- Drives a servo's output gear, 34 teeth, at 3.4:1: module 0.5, 20 degrees, shift -0.4, centres 11 mm.
- Datum: the pinion's lower end, which rests on the gear below. The output's teeth lie from -0.5 to 3.5.
- An aluminium wheel is fixed to the pinion from 3.9 to 7.1 and brings in the torque.
- A thrust bush lies at 7.3.
- Both turn on a fixed, hardened 2 mm pin, up to 2.01 mm across, in grease.
- At stall: 0.68 N m in, 244 N at the output's teeth.
- The shop can't grind so small a bore.
- 30,000 a year.

Ten teeth give the ratio, and a shift of +0.4 all but removes their undercut while matching the output's -0.4. The tips are 6.35 mm across.

With 3.5 mm in mesh, 244 N is too much for soft metal, so the pinion is 42CrMo4, hardened after hobbing. The bore is reamed to 2.03 mm beforehand, since it can't be ground later. That leaves 0.02 mm on the largest pin and about 1 mm of steel under the tooth roots.

The teeth are hobbed through the whole 7.1 mm length. Over the upper 3.2 mm the blank is turned down to 5.3 mm, so shortened teeth remain as a stub. They key into the wheel and carry the 0.68 N m on their flanks, and the step stops the wheel at 3.9. The stub's tips are ground to centre the wheel. Both ends have a 0.15 mm chamfer, one to lead in the press.

The part in CadQuery (millimetres):

```python
"""Pinion 3, drawn upside down: z = 0 is its upper end, the stub's, and the brief's datum is at z = 7.1."""

from math import acos, cos, pi, radians, sin, tan
import cadquery as cq

PRESSURE_ANGLE, ROOT_ROUND = 20, 0.3  # the roots are round to this height, in modules
BACKLASH = 0.015
PINION_3 = (0.5, 10, 0.4, BACKLASH, 0.05)  # module, count, shift, thinned, topped
WHEEL_3_T = 3.2
PINION_3_L = 3.9
STUB_3_D = 5.3
PIN_D = 2.0
GEAR_BORE = PIN_D + 0.03


def polar(radius, angle):
    return radius * cos(angle), radius * sin(angle)


def tip_d(teeth):
    module, count, shift, _, topped = teeth
    return module * (count + 2 + 2 * shift) - topped


def gear_face(teeth, across=None):
    """Involute teeth, the first on +X; across cuts their tips down to that diameter."""
    module, count, shift, thinned, _ = teeth
    pitch_r, angle = module * count / 2, radians(PRESSURE_ANGLE)
    base_r, root_r, tip_r = pitch_r * cos(angle), pitch_r + (shift - 1.25) * module, (across or tip_d(teeth)) / 2
    involute = lambda a: tan(a) - a
    half = lambda r: (pi / 2 + 2 * shift * tan(angle)) / count - thinned / (2 * pitch_r) + involute(angle) - involute(acos(min(base_r / r, 1)))
    foot_r = root_r + ROOT_ROUND * module
    start_r = max(base_r, foot_r)
    if start_r - foot_r < 0.1 * module:
        foot_r = start_r
    middle_r = (start_r + tip_r) / 2
    step = 2 * pi / count
    face = cq.Workplane("XY").moveTo(*polar(foot_r, -half(foot_r)))
    for k in range(count):
        at = k * step
        if foot_r < start_r:
            face = face.lineTo(*polar(start_r, at - half(start_r)))
        face = (
            face.threePointArc(polar(middle_r, at - half(middle_r)), polar(tip_r, at - half(tip_r)))
            .threePointArc(polar(tip_r, at), polar(tip_r, at + half(tip_r)))
            .threePointArc(polar(middle_r, at + half(middle_r)), polar(start_r, at + half(start_r)))
        )
        if foot_r < start_r:
            face = face.lineTo(*polar(foot_r, at + half(foot_r)))
        face = face.threePointArc(polar(root_r, at + step / 2), polar(foot_r, at + step - half(foot_r)))
    return face.close()


def turned(points):
    """The half section of a round piece, from (diameter, height) pairs."""
    return cq.Workplane("XZ").polyline([(d / 2, z) for d, z in points]).close()


def pinion_section(teeth, stub_d, stub_l, length):
    """A pinion's blank, its stub end on z = 0."""
    top, edge = stub_l + length, 0.15
    return [(GEAR_BORE, 0), (stub_d - 2 * edge, 0), (stub_d, edge), (stub_d, stub_l), (tip_d(teeth), stub_l),
            (tip_d(teeth), top - edge), (tip_d(teeth) - 2 * edge, top), (GEAR_BORE, top)]


teeth = PINION_3
stub_d = STUB_3_D
stub_l = WHEEL_3_T
length = PINION_3_L

blank = turned(pinion_section(teeth, stub_d, stub_l, length)).revolve(360, (0, 0, 0), (0, 1, 0))
gear = blank.intersect(gear_face(teeth, tip_d(teeth) + 0.02).extrude(stub_l + length))

result = gear
```
